Design the lower link between a cargo door's inner wall and its plastic outer skin.
- Datum: the inner wall's outer face (x = 0, outward positive) and its lower edge (z = 0); y runs along the door from its middle.
- The inner wall is 1.5 mm aluminium sheet. Its lower edge is straight for 260 mm each way.
- The skin's inside lies at x = 26.4 in the middle and 24.7 at y = ±227. A groove brings it 1.2 closer at z = 5.
- An elastic adhesive, 14 wide and 3 to 8 thick, joins this part to the skin. It absorbs heat growth.
- A handle's body fills the space above z = 22, and its flange lies behind the skin above z = 14.
- The door's seal lies below z = -15.
- Load: 100 N outwards on the skin.
- Damp, -10 to 60 °C; 100 a year.

The adhesive wants a flat band that faces the skin, and the inner wall wants an edge to weld to. A folded angle gives both. I make it from 2 mm 5052 sheet, which bends well and welds to the aluminium wall.

One leg stands out 19 mm from the wall at z = 13, just below the handle. The other turns down, away from the handle, and ends at z = -7, 8 above the seal. Its face is at x = 19. The adhesive is then 7.4 thick in the middle and 5.7 at the ends, or 4.5 in the groove, always within its range.

The rail is straight and 460 long, so the adhesive takes up the skin's bow and the fold needs no shaping. Strength hardly matters: 100 N at 11 mm from the bend, over the rail's length, is under 4 MPa. The inside bend radius is 2 mm, equal to the sheet.

The part in CadQuery (millimetres):

```python
"""Lower door rail, drawn in its place on the vehicle: the brief's datum, the inner wall's outer face and lower edge, lies at x = 318, z = 503."""

import cadquery as cq

INNER_X = 318
DOOR_RAIL_T = 2
DOOR_RAIL_Z = (516, 587)
LOWER_RAIL_Y = 230
FLANGE_X = 337
FLANGE_W = 20

half = LOWER_RAIL_Y
z = DOOR_RAIL_Z[0]
top = z + DOOR_RAIL_T / 2
inside = DOOR_RAIL_T  # bend radii
outside = inside + DOOR_RAIL_T

rail = (
    cq.Workplane("XZ")
    .moveTo(INNER_X, top - DOOR_RAIL_T)
    .lineTo(FLANGE_X - outside, top - DOOR_RAIL_T)
    .tangentArcPoint((inside, -inside))
    .lineTo(FLANGE_X - DOOR_RAIL_T, z - FLANGE_W)
    .lineTo(FLANGE_X, z - FLANGE_W)
    .lineTo(FLANGE_X, top - outside)
    .tangentArcPoint((-outside, outside))
    .lineTo(INNER_X, top)
    .close()
    .extrude(half, both=True)
)

result = rail
```
